Children's handset, two AA cells: design the cover that forms its underside. IEC 62115 applies; opening must need a tool, and the screw must stay with the cover. Datum: underside, middle of the front end; x across, y rearward, z up, in mm.

- Case rim: z = 4.5, 32 x 78, corners R4.
- The case's front wall, 1.3 thick, has a ledge at z = 10.5 in a notch, which is 6.5 wide at the top and narrows to 4.9 at the ledge's inner edge. A stop wall stands at y = 3.9.
- Inside the case: side walls at x = ±14.7, cross wall at y = 59.85.
- M2 thread in the case at y = 60.8, from z = 6.1 up. Screw M2 x 8: head 4 x 1.6, neck 1.4, thread on the last 3.
- Cells: up to 14.5 diameter, x = ±7.35, z = 8.7.
- Circuit board: z = 4.5 to 6.1, 26.6 wide, y = 57.4 to 76.3, held by a screw at x = 0, y = 67.5. A slot 5.2 wide runs from its front edge to y = 63.4, round the M2 thread's axis. Thumbs press on its two switches at x = ±7.5, y = 67.5; the switches' pins reach down to z = 2.6 at y = 64.4, 69.5 and 74.6.
- Close the case's rear notch, 7 wide, below z = 6.1.
- 6,000 a year.

The cover is a shallow acetal tray with 1.3 mm walls, moulded with one slide for the latch's barb. The latch is 4.4 mm wide, and 1.1 mm thick at its root. Bent 1.4 mm to the stop wall over its free 10 mm, it strains 1.5 x 1.1 x 1.4 / 10² = 2.3%. That is too much for ABS, which stands about 1.8% once and 1.1% in repeated use; a cracked latch would leave the cover's front end to the screw alone. Acetal stands about 3% in repeated use, so I chose it for the cover. It shrinks by about 2%: the model below has the finished sizes, and the mould is cut larger by that much.

The screw's seat, 1 mm thick, is tapped M2. The thread is screwed through it once, and then the neck lies in the seat, so the screw can't fall out. A tube above the seat holds the whole thread when it is undone. The head sinks into a 1.8 mm recess.

Two ramped tabs slide along the case's sides and cross wall, and draw the cover home against the latch's push. Ribs cradle the cells. Two more stand under the switches and take the thumbs' force off the board's screw. A tongue at the rear closes the notch.

The part in CadQuery (millimetres):

```python
"""Battery cover, moulded in acetal for its latch. Finished sizes: the mould allows for shrinkage."""

import cadquery as cq

DRAFT = 0.6
M2_CLEAR = 2.2
HAND_W = 32
HAND_L = 78
HAND_R = 4
HAND_EDGE = 2
HAND_WALL = 1.3
SEAM = 4.5
BUTTON_X = 7.5
BUTTON_Y = 67.5
NOTCH_Z = 10.5
LATCH_W, LATCH_T, LATCH_TOP, LATCH_BARB, LATCH_PLAY = 4.4, 1, 14.5, 0.5, 0.2
LATCH_FACE = HAND_WALL + 0.2
CELL_L = 50.3
CELL_X = 7.35
CELL_Y = 6.3
CELL_Z = 8.7
CRADLES, CRADLE_T, CRADLE_R = (17, 45), 1.3, 7.3
LEAF_REACH = 3
CONTACT_Y = CELL_Y + CELL_L + LEAF_REACH
BOARD_T = 1.6
BOARD_TOP = SEAM + BOARD_T
COVER_SCREW_Y = 60.8
SEAT_Z, SEAT_T, SEAT_TAP, TUBE_D = 1.8, 1, 2, 4.6                       # the seat is tapped M2: the screw's thread goes through it and can't fall back
SWITCH_W = 5.8
SWITCHES = [(s * BUTTON_X, BUTTON_Y) for s in (-1, 1)]
JACK_W = 5.9


def handset_plan(inset):
    plan = cq.Sketch().rect(HAND_W - 2 * inset, HAND_L - 2 * inset).vertices().fillet(HAND_R - inset)
    return cq.Workplane("XY", origin=(0, HAND_L / 2, SEAM)).placeSketch(plan)


def cover_form(inset=0.0):
    form = handset_plan(inset).extrude(inset - SEAM, taper=DRAFT)
    return form.faces("<Z").edges().fillet(HAND_EDGE - inset)


def cradles(root_z, tip_z):
    """Cross ribs that seat both cells."""
    ribs = (
        cq.Workplane("XY", origin=(0, 0, root_z))
        .pushPoints([(0, y) for y in CRADLES])
        .rect(HAND_W - 2 * HAND_WALL + 0.6, CRADLE_T)
        .extrude(tip_z - root_z, taper=DRAFT)
    )
    cells = (
        cq.Workplane("XZ")
        .pushPoints([(-CELL_X, CELL_Z), (CELL_X, CELL_Z)])
        .circle(CRADLE_R)
        .extrude(-HAND_L)
    )
    return ribs.cut(cells)


def cover_tab():
    """It registers against the case's side and partition. Its ramps draw the cover home against the latch's push."""
    length, width, ramp_y, ramp_x = 2.8, 1.2, 1.2, 0.18
    x, y, knee = HAND_W / 2 - HAND_WALL - 0.1, CONTACT_Y + 0.2, BOARD_TOP + 0.3
    sections = ((HAND_WALL - 0.2, 0, 0, 0), (knee, 0.06, 0.06, 0.06), (CELL_Z + 0.3, 0.09, ramp_x, ramp_y))
    wires = []
    for z, lean, side, back in sections:
        w, l = width - side - lean, length - back - lean
        wires.append(cq.Workplane("XY", origin=(x - side - w / 2, y - back - l / 2, z)).rect(w, l).val())
    tab = cq.Workplane(obj=cq.Solid.makeLoft(wires, True))
    # a web ties it to the wall
    web = (
        cq.Workplane("XY", origin=(x, y - length / 2, HAND_WALL - 0.2))
        .rect(0.6, length - 0.2)
        .extrude(SEAM - HAND_WALL + 0.2, taper=DRAFT)
    )
    return tab.union(web).mirror("YZ", union=True)


seat_hole = SEAT_TAP

face, barb_z, nose, rim_z = LATCH_FACE, NOTCH_Z + LATCH_PLAY, HAND_WALL - LATCH_BARB, SEAM - 0.1
seat_top = SEAT_Z + SEAT_T

cover = cover_form().cut(cover_form(HAND_WALL))
cover = cover.union(cradles(HAND_WALL / 2, SEAM - 0.2).intersect(cover_form(HAND_WALL / 2)))

latch = (
    cq.Workplane("YZ", origin=(-LATCH_W / 2, 0, 0))
    .polyline([
        (HAND_WALL - 0.2, HAND_WALL - 0.2), (face + LATCH_T + 0.15, HAND_WALL - 0.2), (face + LATCH_T, LATCH_TOP), (face, LATCH_TOP),
        (face, barb_z + 2.5), (nose, barb_z + 0.8), (nose, barb_z), (face, barb_z), (face, SEAM), (HAND_WALL - 0.2, SEAM),
    ])
    .close()
    .extrude(LATCH_W)
)
cover = cover.union(latch).union(cover_tab())

# a tongue shuts the lower part of the case's rear notch
tongue = (
    cq.Workplane("XY", origin=(0, HAND_L - HAND_WALL / 2, SEAM))
    .rect(JACK_W + 0.4, HAND_WALL - 0.2)
    .extrude(BOARD_T - 0.1, taper=3)
)
cover = cover.union(tongue)

# ribs under the switches take a thumb's force off the board's screw
switch_ribs = (
    cq.Workplane("XY", origin=(0, 0, HAND_WALL - 0.2))
    .pushPoints([(x, y - 0.5) for x, y in SWITCHES])
    .rect(SWITCH_W + 1, 1.1)
    .extrude(rim_z - HAND_WALL + 0.2, taper=DRAFT)
)
cover = cover.union(switch_ribs)

# recessed seat of the captive screw, and a tube that holds its whole thread when it is undone
seat = (
    cq.Workplane("XY", origin=(0, COVER_SCREW_Y, HAND_WALL))
    .circle(TUBE_D / 2 + 1.2)
    .extrude(seat_top - HAND_WALL)
)
tube_base = cq.Vector(0, COVER_SCREW_Y, seat_top)
tube = cq.Solid.makeCone(TUBE_D / 2, TUBE_D / 2 - 0.1, BOARD_TOP - seat_top, tube_base)
bore = cq.Solid.makeCone(M2_CLEAR / 2 + 0.1, M2_CLEAR / 2 + 0.15, BOARD_TOP - seat_top, tube_base)
cover = cover.union(seat).union(tube).cut(bore)
cover = (
    cover.faces("<Z")
    .workplane(origin=(0, COVER_SCREW_Y, 0))
    .cboreHole(seat_hole, TUBE_D, SEAT_Z)
)

result = cover
```
